Between the tracks of a slope mower, a rear cross beam carries the back of the roll frame. Each of its sloping wings, folded from 3 mm sheet, has to be bolted to a side frame.

- Datum: the front bolt; x to the rear, z up, in mm
- M10 threads in the side frame's 10 mm plate: (0, 0), (83, -50), (166, -100)
- The wing's end is level with the plate's outer face. Its edges run from (-69, -2) up to (-13, 32), down to (212, -103), and on to (204, -139).
- 20 mm outside that face runs the track.
- Worst case: in a slow roll-over, half the machine's weight, 3 kN, comes down on one end, through the roll frame's foot 259 mm behind the front bolt.
- The beam must come off for work on the tanks.
- 300 a year, outdoors

Three bolts in a sloping row, 97 mm apart, call for a long plate that lies along them. The wing's long edge has the same slope. I let the plate follow it, 21 mm above the bolts' centres, so the weld and the bolts share the load over the whole length.

The plate also follows the wing's short front edge, and the rear edge down to z = -125. The last 15 mm of that edge are left without a plate. Below the bolts the outline closes with a straight slanting edge and a 10 mm corner.

It is 5 mm S355, laser-cut and powder-coated. In a roll-over each bolt takes 3 / 3 = 1 kN in shear. The roll frame's foot is 259 - 83 = 176 mm behind the middle bolt, and that lever adds up to 3 x 176 / (2 x 97) = 2.7 kN, square to the row, on each outer bolt. The rear one gets the most, about 3.6 kN in all, which presses on the plate with 3,600 / (10 x 5) = 72 MPa. S355 yields at 355 MPa. With washer and bolt head the stack is 13.4 mm high, which leaves 6.6 mm to the track. That is enough to run, but not to undo the bolts: an M10 x 20 has to back out 20 - 5 - 2 = 13 mm to leave its thread. So the track has to come off before the beam.

The holes are 11 mm, to let the welded beam find its threads. Being flat, the plate fits either side.

CAD program (CadQuery, mm):

```python
"""Rear end. The front bolt, the brief's datum, lies at x = 765, z = 402."""

import cadquery as cq

CLEAR = {5: 5.5, 6: 6.6, 8: 9, 10: 11, 12: 13.5, 16: 17.5}  # clearance holes
END_T = 5
REAR_BOLTS = [(765, 402), (848, 352), (931, 302)]
REAR_SECTION = [(990, 539), (990, 582), (1060, 582), (1160, 522), (1148, 470)]
REAR_RIDGE, REAR_SHARES = (752, 434), (0.8, 2.25, 0.7)  # the wing's end: its ridge, and its three edges as shares of the lines in the beam's middle that they run parallel to


def rear_end():
    """The end of the upper rear beam's wing: its edges run parallel to the middle's, but the front one to a line across the middle's front corner."""
    a, _, b, c, d = (cq.Vector(*p) for p in REAR_SECTION)
    ridge = cq.Vector(*REAR_RIDGE)
    heel = ridge + (c - b) * REAR_SHARES[1]
    return [(p.x, p.y) for p in (ridge + (a - b) * REAR_SHARES[0], ridge, heel, heel + (d - c) * REAR_SHARES[2])]


corners = cq.selectors.StringSyntaxSelector("|Y")
blunt_corner = cq.selectors.NearestToPointSelector((915, 0, 283))

result = (
    cq.Workplane("XZ")
    .polyline(rear_end()[:3] + [(972, 277), (915, 283)])
    .close()
    .extrude(END_T / 2, both=True)
    .edges(corners - blunt_corner)
    .fillet(3)
    .edges(blunt_corner)
    .fillet(10)
    .faces("<Y")
    .workplane(origin=(0, 0, 0))
    .pushPoints(REAR_BOLTS)
    .hole(CLEAR[10])
)
```
